A stamping die needs a punch for the 30 mm bore of a flange in 1.5 mm mild steel, pushing 62 kN at worst at up to 100 strokes a minute. Measured down from the backing plate it hangs against, with the tool shut, it passes a holder (0 to 29 mm, 32 mm bore with a 36 x 5 mm recess at the top), a stripper plate (from 44 mm, 33 mm hole) and a guiding pad (78 to 97.5 mm, 30.06 mm hole), and must reach 1 mm into the die, whose face is at 99 mm and opening 30.24 mm. Inside it goes a sprung pin that pushes off the oily slug: 6 mm shank from 80 to 101.5 mm, 9 mm head above that, then a 9 mm spring up to the backing plate; the punch must come out by hand, allow five sharpenings of 0.2 mm, and 20 are needed a year.

A punch gives a hole its size, so the point is 30 mm and the die carries the clearance. The length is 99 + 1 = 100 mm. Five sharpenings take off 5 x 0.2 = 1 mm, and the tip would then only reach the die's face. So after each one, a steel shim as thick as all that has been ground off goes between the backing plate and the holder, across the punch's head too, to keep the 1 mm reach.

It is turned from M2 bar, drilled, hardened to 61 HRC to keep its edge, and ground. The 30 mm point is 28 mm long. With the tool shut the pad's top is 22 mm above the tip, so the wider shank stays 6 mm clear of the pad, and 5 mm after five sharpenings.

The 31.99 mm shank is a push fit in the holder, and a 35 x 5 mm head holds it when the strip is pulled off. A shallow neck, 31.4 mm across and 2 mm long, is there for the grinding wheel to run out in. It is turned right up to the head before hardening: a neck that ended 0.5 mm short would leave a ring that the wheel can't reach, and that might keep the head from seating in the holder. A 0.2 mm radius in the corner under the head makes a crack there less likely, and stays clear of the holder's bore.

The pin slides in a 6.2 mm hole; a 10 mm pocket above takes its head and spring. The thinnest section is in the point, where the pocket ends: 62,000 N / 628 mm² = 99 MPa. A 2 mm side vent, 40 mm below the head's top, stays between holder and stripper and lets air in behind the slug.

The model, in build123d:

```python
"""Bore punch, point down: z = 0 is the cutting face, and the head's top at z = 100 lies against the backing plate."""

from build123d import *

NECK_R, NECK_DEPTH, NECK_L = 0.2, 0.3, 2  # run-out for the wheel, right up to the ground shoulder; radius in its corner
SNUG = 0.01
FLANGE_BORE = 30
PUNCH_L, POINT_L, BLEND_L, HEAD_STEP, HEAD_H = 100, 28, 4, 3, 5
BORE_SHANK_D = 32
EJECTOR_GUIDE = 20
EJECTOR_POCKET = 10
EJECTOR_HOLE = 6.2
PUNCH_VENT, PUNCH_VENT_Z = 2, 60
UP = (Align.CENTER, Align.CENTER, Align.MIN)


def on_face(places, z):
    """Places on the underside (z = 0), or on the top face at z."""
    return Locations(*[Location((x, y, z), (0 if z else 180, 0, 0)) for x, y in places])


def holes(places, d, z=0, depth=None):
    with on_face(places, z):
        Hole(d / 2, depth)


def turned(profile, bore=0):
    """Revolves a profile of (diameter, z), listed from the bottom up, about z."""
    with BuildSketch(Plane.XZ) as section:
        Polygon((bore / 2, profile[0][1]), *[(d / 2, z) for d, z in profile], (bore / 2, profile[-1][1]), align=None)
    revolve(section.sketch, axis=Axis.Z)


def neck_of(profile):
    """Diameter and height of the neck's corner under a profile's shoulder."""
    return next(a for a, b in zip(profile, profile[1:]) if a[1] == b[1])


def headed(tip, shank, length, fit=0):
    """A profile that goes on from tip to a shank, a neck and a head."""
    d, neck, z = shank + fit, shank + fit - 2 * NECK_DEPTH, length - HEAD_H
    return tip + [(d, z - NECK_L), (neck, z - NECK_L + NECK_DEPTH), (neck, z), (shank + HEAD_STEP, z), (shank + HEAD_STEP, length)]


def punch(point, shank):
    """The punch hangs by its head, and pushes out of the holder by hand for sharpening."""
    return headed([(point, 0), (point, POINT_L), (shank - SNUG, POINT_L + BLEND_L)], shank, PUNCH_L, -SNUG)


def ejector_bore(hole, guide, pocket):
    """Room for a sprung pin in a round punch, with a vent to the side."""
    holes([(0, 0)], hole)
    holes([(0, 0)], pocket, PUNCH_L, PUNCH_L - guide)
    with Locations(Location((0, 0, PUNCH_VENT_Z), (0, 90, 0))):
        Cylinder(PUNCH_VENT / 2, BORE_SHANK_D, align=UP, mode=Mode.SUBTRACT)


BORE_PUNCH = punch(FLANGE_BORE, BORE_SHANK_D)

with BuildPart() as bore_punch:
    turned(BORE_PUNCH)
    neck_d, neck_z = neck_of(BORE_PUNCH)
    fillet(bore_punch.edges().sort_by_distance((0, neck_d / 2, neck_z))[0], NECK_R)
    ejector_bore(EJECTOR_HOLE, EJECTOR_GUIDE, EJECTOR_POCKET)

result = bore_punch.part
```
